Two free-turning domes form a ball at the end of a pipe robot. They need a common axle, 24 a year.

Datum: the ball's centre, measured along the axle both ways. In the middle the axle passes through an 8 mm hole in a 17 mm wide shaft head, where one M4 set screw, square to the axle at the centre, must keep it from sliding or turning. Each dome has two 686 bearings (6 x 13 x 5 mm, inner ring 8.2 mm outside). The first starts at 15.5 mm and the second ends at 27.5 mm. An M4 x 6 pan-head screw in each end keeps the dome on.

A jammed ball puts the roll motor's full 2.66 N m on one dome, which is 124 N midway between its bearings. The axle works in water and grit.

The axle is a plain stepped pin, so it is turned from stainless 303, which stands the wet, and ground where it fits the hole and bearings.

The middle is 7.98 mm in diameter and runs to 15.5 mm each side, where its shoulder stops the first bearing's inner ring. The journals are 5.99 mm and end at 27.5 mm, flush with the second bearing, so the screw's 8 mm head holds the ring. Overall length is 55 mm.

With 124 N at 21.5 mm, the journal's root sees 124 x 6 = 744 N mm, or 35 MPa. Where the axle leaves the shaft head it sees 32 MPa. Both are low.

The M4 threads leave only 1 mm of wall in the journal, so their holes stop 7.5 mm deep, well short of the loaded root. A milled flat, 6 mm long and about 0.5 mm deep, gives the set screw a square seat.

The part in CadQuery (millimetres):

```python
"""Cross axle."""

import cadquery as cq

AXLE_D = 6
DOME_Y = 15.5
DOME_AXLE_END = 27.5
CROSS_D = 8

JOURNAL = AXLE_D - 0.01
CROSS_FLAT = (3.5, 6)
CROSS_TAP = 7.5
CROSS_HALF = [
    (CROSS_D / 2 - 0.01, DOME_Y - 0.3),
    (CROSS_D / 2 - 0.3, DOME_Y),
    (JOURNAL / 2, DOME_Y),
    (JOURNAL / 2, DOME_AXLE_END - 0.3),
    (AXLE_D / 2 - 0.3, DOME_AXLE_END),
]


def make_cross_axle():
    axle = (
        cq.Workplane("XZ")
        .polyline([(0, -DOME_AXLE_END), *[(r, -z) for r, z in reversed(CROSS_HALF)], *CROSS_HALF, (0, DOME_AXLE_END)])
        .close()
        .revolve(360, (0, 0, 0), (0, 1, 0))
        .faces(">Z").workplane(origin=(0, 0, 0)).hole(4, CROSS_TAP)
        .faces("<Z").workplane(origin=(0, 0, 0)).hole(4, CROSS_TAP)
    )
    flat = (
        cq.Workplane("XY")
        .box(CROSS_D - CROSS_FLAT[0], 2 * CROSS_D, CROSS_FLAT[1], centered=(False, True, True))
        .translate((CROSS_FLAT[0], 0, 0))
    )
    return axle.cut(flat)


result = make_cross_axle()
```
